- The floor plate of a mains-powered emptying station; it carries a 1 kg blower and the power board.
- Datum: station centre on the floor; robot side -y; mm. Rubber feet, 2 thick, go underneath.
- Shell: stands on the plate at z = 4.4; outside 232 by 158, corner radius 72, wall 2.4. The robot's recess needs |x| under 92, y under -42 free above z = 4.4. The cord enters at x = -30, at the rear; its grip has a flange 16 wide inside the shell, just above the plate.
- Blower capsule: 108 across, underside z = 22, centre (52, 13); 2.9 screws 40 out at 60, 180 and 300 degrees. Hot exhaust leaves through its floor and must go to a grille in the +x side.
- Power board: 88 by 66, centre (-49, 23), underside z = 12; screws ±40, ±29 from its centre.
- Front panel tabs: underside z = 13, screws at (±70, -37).
- Air duct: underside z = 28.1, along y = -28, x = -50 to -5.
- 230 V inside. 100,000 a year.

Everything in the station's lower half stands on this plate, so each seat is moulded at its own height and every screw into it is driven from above. With mains parts on it, the material is flame-retardant ABS.

The plate is 2.4 mm thick, with a bevelled edge. A rim 5 mm high and 1.8 mm thick locates the shell from inside with 0.1 mm to spare. It is cut away at the recess and the cord. Two crossing ribs, 4 mm high, stiffen the middle.

Under the blower a ring, 40 mm across with a 1.6 mm wall, rises to z = 22 and takes the weight at its centre. Three ribs tie it to the screw bosses, so the blower's twist goes into the plate.

A curved baffle, 1.9 mm thick, stands under the capsule's rim on the power board's side. It turns the exhaust toward the grille; a notch lets the blower's leads through. Two upright ribs prop the air duct. The mould's sprue meets the underside, which nobody sees.

Left square, the power board's outer rear corner, at (-93, 56), would stand only 0.2 mm from the shell's inside, which is less than the parts vary. The board's place is given, so its designer is asked to clip that corner at 45 degrees, 2 mm along each edge, which must be done before the board is made; this leaves about 1.6 mm. The screw there sits 4 mm in from both edges and keeps its full seat, so its boss stays where it is.

CAD program (FreeCAD, mm):

```python
"""Tower base."""

import math
import FreeCAD as App
import Part
from FreeCAD import Vector

DRAFT = 0.6  # degrees, on moulded walls
SLOPE = math.tan(math.radians(DRAFT))
COVE = 0.9  # in the inside corners between walls: half their thickness
LARGE = 2.9
UP = Vector(0, 0, 1)


def polar(r, degrees, centre=(0, 0)):
    return (centre[0] + r * math.cos(math.radians(degrees)), centre[1] + r * math.sin(math.radians(degrees)))


def paired(*points):
    """The points and their mirror images across the centre line."""
    return [(side * x, y) for x, y in points for side in (1, -1)]


def rect(z, inset, x0, x1, y0, y1, r=0):
    """A rectangular wire at height z, drawn in by the inset; r rounds its corners."""
    x0, x1, y0, y1 = x0 + inset, x1 - inset, y0 + inset, y1 - inset
    if not r:
        return Part.makePolygon([Vector(x0, y0, z), Vector(x1, y0, z), Vector(x1, y1, z), Vector(x0, y1, z), Vector(x0, y0, z)])
    r -= inset
    return Part.Wire([
        Part.makeLine(Vector(x0 + r, y0, z), Vector(x1 - r, y0, z)),
        Part.makeCircle(r, Vector(x1 - r, y0 + r, z), UP, 270, 360),
        Part.makeLine(Vector(x1, y0 + r, z), Vector(x1, y1 - r, z)),
        Part.makeCircle(r, Vector(x1 - r, y1 - r, z), UP, 0, 90),
        Part.makeLine(Vector(x1 - r, y1, z), Vector(x0 + r, y1, z)),
        Part.makeCircle(r, Vector(x0 + r, y1 - r, z), UP, 90, 180),
        Part.makeLine(Vector(x0, y1 - r, z), Vector(x0, y0 + r, z)),
        Part.makeCircle(r, Vector(x0 + r, y0 + r, z), UP, 180, 270),
    ])


def drafted(outline, start, end, draft=DRAFT):
    """The rectangle (x0, x1, y0, y1, r), extruded from one height to another and narrowing on the way."""
    inset = abs(end - start) * math.tan(math.radians(draft))
    return Part.makeLoft([rect(start, 0, *outline), rect(end, inset, *outline)], True, True)


def disc(d, start, end, draft=DRAFT):
    """A round body on the z axis, narrowing from start to end."""
    height = abs(end - start)
    return Part.makeCone(d / 2, d / 2 - height * math.tan(math.radians(draft)), height, Vector(0, 0, start), Vector(0, 0, end - start))


def sector(r0, r1, a0, a1, start, end):
    """Part of a ring round the z axis, narrowing from start to end."""
    inset = SLOPE * abs(end - start)
    ring = disc(2 * r1, start, end).cut(disc(2 * r0, start, end, -DRAFT))
    middle = (a0 + a1) / 2
    corners = [(0, 0)] + [polar(200, a) for a in (a0, middle, a1)] + [(0, 0)]
    wedge = Part.Face(Part.makePolygon([Vector(x, y, start) for x, y in corners]))
    # leaning along the bisector drafts both ends
    lean = polar(inset / math.sin(math.radians((a1 - a0) / 2)), middle)
    return ring.common(wedge.extrude(Vector(lean[0], lean[1], end - start)))


def edges_on(shape, height):
    """The shape's edges that lie at that height."""
    return [edge for edge in shape.Edges if all(abs(v.Z - height) < 0.001 for v in edge.Vertexes)]


def dished(body, end, r=COVE):
    """A drafted body whose end has rounded edges."""
    return body.makeFillet(r, edges_on(body, end))


def footed(body, start, r=COVE):
    """A drafted body with a fillet round its foot."""
    body = Part.makeCylinder(250, 1, Vector(0, 0, start - 1)).fuse(body).removeSplitter()
    foot = [edge for edge in edges_on(body, start) if edge.Length < 1000]  # not the plate's rim
    body = body.makeFillet(r, foot)
    return body.cut(Part.makeCylinder(300, 2, Vector(0, 0, start - 2)))


def placed(shape, places):
    return [shape.translated(Vector(x, y, 0)) for x, y in places]


def pilots(part, places, mouth, floor, screw=LARGE):
    """Cored holes for thread-forming screws, each with a lead-in."""
    part = part.cut(placed(disc(0.8 * screw + 0.1, mouth, floor), places))
    return part.cut(placed(disc(screw + 0.2, mouth, mouth + math.copysign(0.5, floor - mouth), 45), places))


def bosses(part, places, start, end, screw=LARGE, floor=None):
    """Round and drafted, each with a fillet at its root."""
    pillar = footed(disc(2.1 * screw + 2 * SLOPE * abs(end - start), start, end), start)
    part = part.fuse(placed(pillar, places)).removeSplitter()
    return pilots(part, places, end, start if floor is None else floor, screw)


PORT_X = -24
PORT_Z = 42
THROAT_Z = PORT_Z + 1.7
TOWER_W = 241
TOWER_D = 167
TOWER_R = 77
TOWER_H = 338
TOWER_WALL = 2.4
FOOT_H = 2
BASE_TOP = 4.4
SEAM_Z = 156
LOWER_DRAFT = 1
RECESS = ((-88, 96, 8, 145, 29), (-49, 89, 9.5, 104, 17), (-45, 86, 11, 98, 14))  # y, half width, bottom, top, corner radius
BACK_Y = RECESS[-1][0]
PANEL_SCREWS = paired((70, -37))
PANEL_TAB = 13
BLOWER = (52, 13)
CAPSULE_R = 54
CAPSULE_Z = 22
CAPSULE_FEET = [polar(40, 60 + 120 * k) for k in range(3)]
RISER_Y = -28
RISER_W = 30
POWER_BOARD = (-49, 23)
POWER_Z = 12
POWER_HOLES = paired((40, 29), (40, -29))
CORD_NECK = 7.9
CORD = (-30, BASE_TOP + 0.1 + CORD_NECK / 2)


def at(origin, points):
    return [(origin[0] + x, origin[1] + y) for x, y in points]


def centred(width, height, centre=(0, 0), r=0):
    return (centre[0] - width / 2, centre[0] + width / 2, centre[1] - height / 2, centre[1] + height / 2, r)


def tower_lean(z):
    """The tower narrows downward by its draft."""
    return SLOPE * (TOWER_H - max(z, SEAM_Z)) + math.tan(math.radians(LOWER_DRAFT)) * max(SEAM_Z - z, 0)


def tower_outline(z, less=0):
    less += tower_lean(z)
    return centred(TOWER_W - 2 * less, TOWER_D - 2 * less, r=TOWER_R - less)


blower = Vector(BLOWER[0], BLOWER[1], 0)

part = drafted(tower_outline(BASE_TOP), BASE_TOP, FOOT_H, 25)
part = part.fuse(drafted(tower_outline(BASE_TOP, TOWER_WALL + 0.1), BASE_TOP, BASE_TOP + 5)).removeSplitter()
part = part.cut(dished(drafted(tower_outline(BASE_TOP, TOWER_WALL + 1.9), BASE_TOP + 5, BASE_TOP), BASE_TOP))
part = part.cut([drafted(gap, BASE_TOP + 5, BASE_TOP) for gap in ((-92, 92, -90, BACK_Y + 3), centred(16.4, 12, (CORD[0], 76)))])
part = part.removeSplitter()
ribs = [footed(drafted(rib, BASE_TOP, BASE_TOP + 4), BASE_TOP, 0.6) for rib in ((-108, 108, -12.7, -11.3), (-9.7, -8.3, -40, 76))]
part = part.fuse(ribs).removeSplitter()

# a baffle under the capsule's rim turns the motor's exhaust away from the power board, toward the grille; the blower's leads pass its notch
baffle = footed(sector(CAPSULE_R - 3.4, CAPSULE_R - 1.5, 95, 265, BASE_TOP, CAPSULE_Z), BASE_TOP)
part = part.fuse(baffle.translated(blower)).removeSplitter()
part = part.cut(sector(CAPSULE_R - 5, CAPSULE_R, 141, 153, CAPSULE_Z, 13).translated(blower))

# a ring under the blower's seat, ribbed to the capsule's bosses
ring = footed(disc(40, BASE_TOP, CAPSULE_Z), BASE_TOP)
spoke = footed(drafted((0, 40, -0.9, 0.9), BASE_TOP, CAPSULE_Z), BASE_TOP, 0.6)
spokes = [spoke.rotated(Vector(0, 0, 0), UP, 60 + 120 * k) for k in range(3)]
part = part.fuse([body.translated(blower) for body in [ring] + spokes]).removeSplitter()
part = part.cut(dished(disc(36.8, CAPSULE_Z, BASE_TOP), BASE_TOP).translated(blower)).removeSplitter()

part = bosses(part, at(BLOWER, CAPSULE_FEET), BASE_TOP, CAPSULE_Z)
part = bosses(part, at(POWER_BOARD, POWER_HOLES), BASE_TOP, POWER_Z, floor=BASE_TOP - 1)
part = bosses(part, PANEL_SCREWS, BASE_TOP, PANEL_TAB)

risers = [
    footed(drafted((x, x + 1.8, RISER_Y - 10, RISER_Y + 10), BASE_TOP, THROAT_Z - RISER_W / 2 - 0.65), BASE_TOP)
    for x in (PORT_X - 24, PORT_X + 10)
]
part = part.fuse(risers).removeSplitter()

result = part
Part.show(result)
```
